- The gripping surface under a prosthetic fingertip.
- It sits on a flat plastic face that runs from 3 to 17 mm ahead of the tip hinge and is at least 12 mm wide. A slot for the hinge lies behind that face, and the tip curves up in front of it.
- It presses on handles of 20 to 40 mm, wet or dry, usually with 5 to 9 N and at most 38 N.
- It may add up to 3 mm to the fingertip's depth.
- It meets sweat, soap and daily rubbing, and the clinic should be able to replace it.
- Ten a year are needed, plus spares.

A hard plastic tip would slide on a smooth handle, so the pad is natural rubber, which grips well and stands rubbing. It ages and wears, so it is a separate piece, glued on, that can be peeled off and renewed. A wearer with a latex allergy would need another rubber.

It is cut by laser from 2 mm sheet. Ten a year would not repay a cutting die, and a flat pad on a flat face needs no moulding.

The outline is 13 × 11 mm. Centred 10.5 mm ahead of the hinge, it runs from 4 to 17 mm: 1 mm clear of the slot, and ending where the tip begins to curve. A round handle presses on only a strip of the pad: at the full 38 N, a 20 mm handle sinks in by about 0.5 mm and touches some 6 × 11 mm. That is about 0.6 MPa on average and 0.9 MPa along the middle of the strip, which is still light for rubber. The corners are rounded to 2.5 mm, because a square corner is where a glued pad starts to peel.

CAD program (build123d, mm):

```python
"""Tip pad. Rubber grip under the fingertip

X runs along the finger. The origin is the centre of the gripping face, 10.5 mm ahead of the tip hinge; the upper face is glued to the fingertip.
"""

from build123d import *

PAD_LENGTH = 13
PAD_WIDTH = 11
PAD_THICK = 2
PAD_R = 2.5

with BuildPart() as pad:
    with BuildSketch():
        RectangleRounded(PAD_LENGTH, PAD_WIDTH, PAD_R)
    extrude(amount=PAD_THICK)

result = pad.part
```
